For a floor robot with two side brushes; 400,000 a year.

- Carries a brush under the floor pan and turns it at 210 rpm with 2 mN·m.
- Heights from the floor, in mm, all on one vertical axis.
- Bearing: a plain bore in the chassis, 6.2 across at z 10.5, widening to 6.7 at its top, z 28.5. The spindle drops in from above.
- Drive: round belt, 1.2 thick, middle at z 31, from a pulley of 14 pitch diameter at the same speed.
- A fixed post above, 7 across, ends at z 30.8; it takes the push when the brush's screw is driven.
- Brush hub: slips on from below, z 5.2 to 10.2, with a socket 5.8 across and two flats 4.6 apart. A 2.2 tapping screw reaches 8.2 up from z 5.2.
- Hair and grit below; greased once.

Pulley, journal and brush seat share one axis, so I make them one piece: nothing to press together, and nothing to come loose. Acetal suits the greased bearing and holds the brush's screw.

The journal grows from 6 to 6.5 mm, parallel to its bore, so the play stays at 0.1 mm a side over the whole length and the taper serves as draft. A shoulder under the pulley rests on the bearing's top and carries the weight.

The pulley has a pitch diameter of 14 mm for equal speed. A bowl in its top lets the fixed post reach down inside the rim: the floor lies at z 30.3, 0.5 mm under the post, so they touch only when a screwdriver pushes from below.

Below, two flats, 4.46 mm apart at their lower end, carry the torque, and the screw only holds the brush on. A hollow from above meets the screw's pilot hole with 1.3 mm between them, which avoids a thick core. Two jaws form the groove.

CAD program (FreeCAD, mm):

```python
"""Brush spindle."""

import math

import FreeCAD as App
import Part
from FreeCAD import Vector

SCREW_L = 9.5
PILOT = 1.75
BRUSH_SEAT_Z = 5.2
RECESS_Z = 10.5
JOURNAL_D, JOURNAL_TOP_D, BRUSH_FLATS = 6, 6.5, 4.6
BELT_Z, BELT_D, PULLEY_Z, PULLEY_D = 31, 1.2, 28.5, 14
BOWL_Z = BELT_Z - 0.7


def pilots(places, mouth, floor):
    """Drafted holes for tapping screws, with a lead-in."""
    way = math.copysign(1, floor - mouth)
    pin = turned([(0, mouth), (PILOT / 2 + 0.3, mouth), (PILOT / 2, mouth + 0.4 * way),
                  (PILOT / 2 - abs(floor - mouth) / 75, floor), (0, floor)])
    return [pin.translated(Vector(x, y, 0)) for x, y in places]


def turned(points):
    """A body of revolution about z through (radius, z) points."""
    section = Part.makePolygon([Vector(r, 0, z) for r, z in points + points[:1]])
    return Part.Face(section).revolve(Vector(0, 0, 0), Vector(0, 0, 1), 360)


ORIGIN = [(0, 0)]


def pulley_rim():
    """The grooved outside of a pulley from below, and the bowl in its top; the belt lies at z = 0."""
    root, flange = (PULLEY_D - BELT_D) / 2, PULLEY_D / 2 + 1.2
    return [(flange, -2), (flange, -1.2), (root, -0.4), (root, 0.4), (flange, 1.2), (flange, 2), (root - 1.4, 2), (root - 1.5, BOWL_Z - BELT_Z)]


def flats_outline(z, grow):
    r = JOURNAL_D / 2 - 0.1 + grow
    y = BRUSH_FLATS / 2 + grow
    x = math.sqrt(r**2 - y**2)
    a, b, c, d = Vector(x, -y, z), Vector(x, y, z), Vector(-x, y, z), Vector(-x, -y, z)
    return Part.Wire([
        Part.Arc(a, Vector(r, 0, z), b).toShape(),
        Part.makeLine(b, c),
        Part.Arc(c, Vector(-r, 0, z), d).toShape(),
        Part.makeLine(d, a),
    ])


neck = RECESS_Z - 0.3
spindle = turned([(0, neck), (JOURNAL_D / 2, neck), (JOURNAL_TOP_D / 2, PULLEY_Z), (4.7, PULLEY_Z), (4.7, BELT_Z - 2), *[(r, BELT_Z + z) for r, z in pulley_rim()],
                  (1.8, BOWL_Z), (1.6, BRUSH_SEAT_Z + SCREW_L + 0.8), (0, BRUSH_SEAT_Z + SCREW_L + 0.8)])
draft = (neck - BRUSH_SEAT_Z) * math.tan(math.radians(0.55))
flats = Part.makeLoft([flats_outline(BRUSH_SEAT_Z, -0.07), flats_outline(neck, -0.07 + draft)], True, True)
spindle = spindle.fuse(flats)
spindle = spindle.cut(pilots(ORIGIN, BRUSH_SEAT_Z, BRUSH_SEAT_Z + SCREW_L - 0.5))

result = spindle
Part.show(result)
```
